- The moving side of a gripper that squeezes cartons and swings fingers under them.
- Datum: piston rod's axis on the carton's side; x along the jaw, z up.
- Support: a beam whose web ends at z = −33; M8 screws at x = ±120 and ±170, z = −20.
- Rod coupling outside: four M8 screws at ±23.25 mm; a 40 mm cylinder nose enters on the axis.
- Rubber lining, 452 mm wide, from z = −60 to −300.
- Finger bearings outside: M6 screws at x = ±205, z = −231 and −251.
- Finger cylinder's bracket outside: M6 screws at x = −76 and −54, z = 21.
- Gripper plate above: z = 77. Carton's bottom: z = −410.
- Load: 990 N grip, centred as low as z = −255; 620 N carton weight on the fingers in a stop.
- 300 a year.

Low cartons bend this part most, because they are gripped near its lower edge, 222 mm below the beam. A 10 mm plate, 460 mm wide, then sees 990 × 222 / 7670 = 29 MPa and gives by 1.4 mm. The rubber evens that out.

6061 keeps the moving weight down, and a flat plate needs only laser cutting and drilling. It is 340 mm high, from z = 36 to −304. That backs the whole lining, covers the bracket's screws and stays under the gripper plate.

Screws for the beam, coupling and bracket pass through clear holes. The finger bearings' M6 holes are tapped through the full 10 mm, so no nuts press into the lining. A 46 mm hole admits the cylinder's nose. Corners are rounded to 8 mm to spare cartons, and the plate is anodised.

The part in CadQuery (millimetres):

```python
"""Sliding jaw. Here y runs up, z = 0 is the carton's side and z runs outward; the piston rod's axis lies at y = -181."""

import cadquery as cq

CLEAR = {3: 3.4, 4: 4.5, 5: 5.5, 6: 6.6, 8: 9, 10: 11, 12: 13.5, 16: 17.5, 20: 22, 24: 26}
JAW_L, JAW_H, JAW_T, JAW_TOP = 460, 340, 10, -145
RAM_Z = -181
RAM_BOLTS = 46.5
CUP_BORE = 46
FINGER_Z = -462
BAR_W = 40
BLOCK_X = 205
LEVER_X = 80
LEVER_T = 10
PUSHER_PIVOT_Z = -160


def grid(dx, dy, x=0, y=0):
    """The corners of a rectangle; two points if one side is nothing."""
    return sorted({(x + i * dx / 2, y + j * dy / 2) for i in (-1, 1) for j in (-1, 1)})


HANGER_X = LEVER_X + LEVER_T / 2 - BAR_W / 2
HANGER_SCREWS = grid(22, 0, -HANGER_X, PUSHER_PIVOT_Z)
RAM_SCREWS = grid(RAM_BOLTS, RAM_BOLTS, 0, RAM_Z)
JAW_SCREWS = grid(340, 0, 0, -201) + grid(240, 0, 0, -201)
BLOCK_SCREW_RISE = (30, 50)
BLOCK_SCREWS = [(x, FINGER_Z + rise) for x in (-BLOCK_X, BLOCK_X) for rise in BLOCK_SCREW_RISE]

result = (
    cq.Workplane("XY", origin=(0, JAW_TOP - JAW_H / 2, 0))
    .box(JAW_L, JAW_H, JAW_T, centered=(True, True, False))
    .edges("|Z")
    .fillet(8)
    .faces(">Z")
    .workplane(origin=(0, 0, JAW_T))
    # screws
    .pushPoints(RAM_SCREWS + JAW_SCREWS)
    .hole(CLEAR[8])
    # piston rod
    .pushPoints([(0, RAM_Z)])
    .hole(CUP_BORE)
    # bearing blocks
    .pushPoints(BLOCK_SCREWS)
    .hole(6)
    # hanger screws
    .pushPoints(HANGER_SCREWS)
    .hole(CLEAR[6])
)
```
